Inside a steel cabinet on a field machine, this plate carries the power gear, 3.8 kg in all, through jolts of 2 g. The cabinet is 396 mm wide inside and 830 mm high, and its closed back wall is 38 mm behind the plate's front. A cable entry in that wall reaches 102 mm above the floor. Each device has two M5 screws, given from the cabinet's middle (left positive, seen from the mouth) and its floor:
terminal rail ±158 at 190; contactors at 45 and −25, both 560 ± 55.5; safety relay −85, 560 ± 58; timer −130, 560 ± 53; 24 V supply −20 ± 120.5 at 710. Devices are replaced from the front only. Thirty cabinets a year.

Nobody can hold a nut behind this plate, so its threads must be in the plate itself. At 5 mm thick an M5 thread gets six turns, enough for gear that is changed now and then. That sets the thickness; the load, 3.8 kg at 2 g or 75 N, would allow much thinner sheet.

The plate is 396 mm wide and so reaches both side walls, to which it is welded. It needs no brackets, and it stiffens the cabinet.

It starts 150 mm above the floor, 48 mm over the cable entry, so that cables can turn up in front of it. It ends at 790 mm, above the supply. The outline is a plain laser-cut rectangle in S235, with twelve holes drilled and tapped before welding.

The part in build123d (millimetres):

```python
"""Power mounting plate."""

from build123d import *

SIDES = (1, -1)  # left, right
SKIN = 2
EAR, EAR_T = 16, 3
TERMINAL_RAIL = (300, 50, 60)
CONTACTOR = (95, 55, 110)
SAFETY_RELAY = (100, 23, 115)
DC_SUPPLY = (225, 124, 41)
WARNING_TIMER = (90, 18, 65)
CABINET = (300, 400, 830)
PANEL_X = 110
PANEL_Z = (150, 790)
PANEL_T = 5
UP = (0, 0, 1)
AHEAD = (1, 0, 0)
ASTERN = (-1, 0, 0)
RIGHT = (0, -1, 0)
STANDING = (Align.CENTER, Align.CENTER, Align.MIN)


def facing(point, way, x_dir=None):
    """The place at point whose z axis looks the given way."""
    return Location(Plane(point, x_dir=x_dir, z_dir=way))


def middle(span):
    return (span[0] + span[1]) / 2


def extent(span):
    return span[1] - span[0]


def block(xs, ys, zs, mode=Mode.ADD):
    with Locations((middle(xs), middle(ys), middle(zs))):
        Box(abs(extent(xs)), abs(extent(ys)), abs(extent(zs)), mode=mode)


def studs(d, length, points, way=UP, mode=Mode.ADD):
    with Locations(*[facing(point, way) for point in points]):
        Cylinder(d / 2, length, align=STANDING, mode=mode)


def holes(d, depth, points, way=UP):
    studs(d, depth, points, way, Mode.SUBTRACT)


def about(length):
    return -length / 2, length / 2


def ear_points(size):
    """The two screws of a bought box, on top of its ears."""
    return [(s * (size[0] + EAR) / 2, 0, EAR_T) for s in SIDES]


POWER_GEAR = [("Terminal rail", TERMINAL_RAIL, 0, 190, False), ("Contactor", CONTACTOR, 45, 560, True), ("Contactor", CONTACTOR, -25, 560, True),
              ("Safety relay", SAFETY_RELAY, -85, 560, True), ("Warning timer", WARNING_TIMER, -130, 560, True), ("Control supply", DC_SUPPLY, -20, 710, False)]


def gear_place(y, z, upright, x=PANEL_X):
    return facing((x, y, z), ASTERN, UP if upright else RIGHT)


def gear_screws(gear, x=PANEL_X):
    return [(gear_place(*at, x) * Pos(ear)).position for _, size, *at in gear for ear in ear_points(size)]


gear = POWER_GEAR
x = PANEL_X
zs = PANEL_Z

with BuildPart() as plate:
    block((x, x + PANEL_T), about(CABINET[1] - 2 * SKIN), zs)
    holes(5, EAR_T + PANEL_T, gear_screws(gear, x), AHEAD)

result = plate.part
```
